- Clear front of a toy drone's headlight. It should look like a ringed car lamp and keep dirt off the light.
- It drops from the front into a round bore of 14.2 mm. Measured from the bore's rim, a narrow shoulder lies 2.8 mm deep, with an opening of about 12.9 mm inside it.
- Behind the shoulder lies a flat circuit board, its face 3.0 mm below the rim, with one small white lamp in the middle.
- 400,000 a year, two to each drone.
- Outdoor use in dry weather, with knocks from grass and gravel; no other load.

Polycarbonate is clear and tough enough for gravel, and moulding forms the rings at no extra cost.

The lens is 14.0 mm across, so it has 0.1 mm all round in the bore for glue. It is 2.8 mm deep to the rim, flush with the hood. A bevel of 0.3 mm at the back leads it in. Its foot is a ring that rests on the shoulder. Inside that ring the back is hollowed by 1.4 mm, which gives the lamp 1.6 mm above its board.

The window that remains is 1 mm thick. Three raised rings and a domed centre, 0.2 mm proud of the rim, give the look of a lamp.

A small flat on the edge, 0.3 mm deep, holds the gate's stub clear of the bore.

CAD program (FreeCAD, mm):

```python
"""Headlight lens. z = 0 is its foot on the shoulder, 2.8 mm below the bore's rim; z rises toward the front."""

import math
import FreeCAD as App
import Part
from FreeCAD import Vector

LENS_R = 7.1
LENS_H = 2.8
LENS_FLAT = 6.7


def outline(points):
    """An open run of straight edges through the half section's points (radius, z)."""
    return Part.makePolygon([Vector(x, 0, z) for x, z in points]).Edges


def turned(edges):
    """A solid of revolution about Z from the edges of its half section."""
    return Part.Face(Part.Wire(edges)).revolve(Vector(0, 0, 0), Vector(0, 0, 1), 360)


r, h = LENS_R - 0.1, LENS_H

# The central dome's shoulder at (1.4, h + 0.2) is rounded with radius 1.5
round_r = 1.5
turn = math.atan2(0.6, 0.7)
cx, cz = 1.4 - round_r * math.tan(turn / 2), h + 0.2 - round_r
start, middle, end = [(cx + round_r * math.sin(a), cz + round_r * math.cos(a)) for a in (turn, turn / 2, 0)]
shoulder = Part.Arc(*[Vector(x, 0, z) for x, z in (start, middle, end)]).toShape()

rings = outline([(r - 1.2, 0), (r - 0.3, 0), (r, 0.3), (r, h), (r - 0.6, h), (r - 0.9, h - 0.4), (4.9, h - 0.4), (4.7, h), (4.1, h), (3.9, h - 0.4),
                 (2.9, h - 0.4), (2.7, h - 0.1), (2.3, h - 0.1), (2.1, h - 0.4), start])
back = outline([end, (0, h + 0.2), (0, h - 1.4), (r - 1.2, h - 1.4), (r - 1.2, 0)])
lens = turned(rings + [shoulder] + back)

flat = Part.makeBox(8, LENS_R - LENS_FLAT, h, Vector(-4, LENS_FLAT, 0))
result = lens.cut(flat)
Part.show(result)
```
